- This ring centres a 3 kg rotor on a centrifuge's drive head and gives the head's pawls something to catch.
- Datum: lower face, z = 0.
- Drive head: guide post for a 24 mm bore. Seating cone 35° from the axis, 31 mm across at z = 0. Two sprung pawls pass up through the bore and spring outward above it, on faces 15° from horizontal that start at z = 26.3 and reach 29 mm across.
- Hub above: face at z = 8, 51.5 mm across, with a 32 mm bore. Four M4 threads on a 42 mm circle at 45°; screws 10 mm long, heads 7 × 4 mm, nothing to stand below z = 0.
- Motion: sliding steel contact at every fitting and removal; the pawls press harder as speed rises.
- Washed, and autoclaved at 121 °C.
- Yearly need: 1,500.

The head's steel pawls and cone rub here each time the rotor is changed, so the surface must be hard and stay rust-free: 420 stainless at 50 HRC. It is turned and drilled soft, then hardened. Cone, bore, ramp and outer spigot are ground in one holding, so they share an axis.

The inside follows the drive head: cone, 24 mm bore, 15° ramp. At that angle the pawls cannot slide off by themselves while friction is above tan 15° = 0.27.

The spigot is 31.98 mm, 0.02 mm under its bore, and ends at z = 27. A land about 1 mm wide remains between the ramp and the outer chamfer, so there is no knife edge. The flange is 8 mm thick, with counterbores 4.5 mm deep that bury the screw heads by 0.5 mm and leave 3.5 mm of steel under them. Its lowest 2 mm widen to a 55 mm foot.

The part in CadQuery (millimetres):

```python
"""Locking sleeve."""

from math import cos, radians, sin, tan
import cadquery as cq

FIT = 0.02
M4_CLEAR = 4.5
M4_SINK_D = 7.5
M4_SINK = 4.5
FOOT_D, FOOT_H, RING_D, RING_H = 55, 2, 53, 8
GUIDE_D, MOUTH_D, CONE_ANGLE, RAMP_ANGLE = 24, 31, 35, 15
SLEEVE_D, SLEEVE_H, RAMP_D = 32, 27, 29
SLEEVE_PCD = 42
SLEEVE_BOLTS = [(SLEEVE_PCD / 2 * cos(radians(a)), SLEEVE_PCD / 2 * sin(radians(a))) for a in range(45, 360, 90)]
CONE_H = (MOUTH_D - GUIDE_D) / 2 / tan(radians(CONE_ANGLE))
RAMP_H = (RAMP_D - GUIDE_D) / 2 * tan(radians(RAMP_ANGLE))
EDGE = 0.5
SLEEVE_OUT = [(FOOT_D / 2 - EDGE, 0), (FOOT_D / 2, EDGE), (FOOT_D / 2, FOOT_H), (RING_D / 2, FOOT_H), (RING_D / 2, RING_H - EDGE),
              (RING_D / 2 - EDGE, RING_H), ((SLEEVE_D - FIT) / 2, RING_H), ((SLEEVE_D - FIT) / 2, SLEEVE_H - EDGE), ((SLEEVE_D - FIT) / 2 - EDGE, SLEEVE_H)]
SLEEVE_IN = [(RAMP_D / 2, SLEEVE_H), (GUIDE_D / 2, SLEEVE_H - RAMP_H), (GUIDE_D / 2, CONE_H), (MOUTH_D / 2, 0)]


def turned(outside, inside=None):
    """A body of revolution about Z; solid to the axis unless it has an inside."""
    profile = outside + (inside or [(0, outside[-1][1]), (0, outside[0][1])])
    return cq.Workplane("XZ").polyline(profile).close().revolve(360, (0, 0, 0), (0, 1, 0))


sleeve = (
    turned(SLEEVE_OUT, SLEEVE_IN)
    .faces("<Z")
    .workplane(origin=(0, 0, 0))
    .pushPoints(SLEEVE_BOLTS)
    .cboreHole(M4_CLEAR, M4_SINK_D, M4_SINK, RING_H)
)

result = sleeve
```
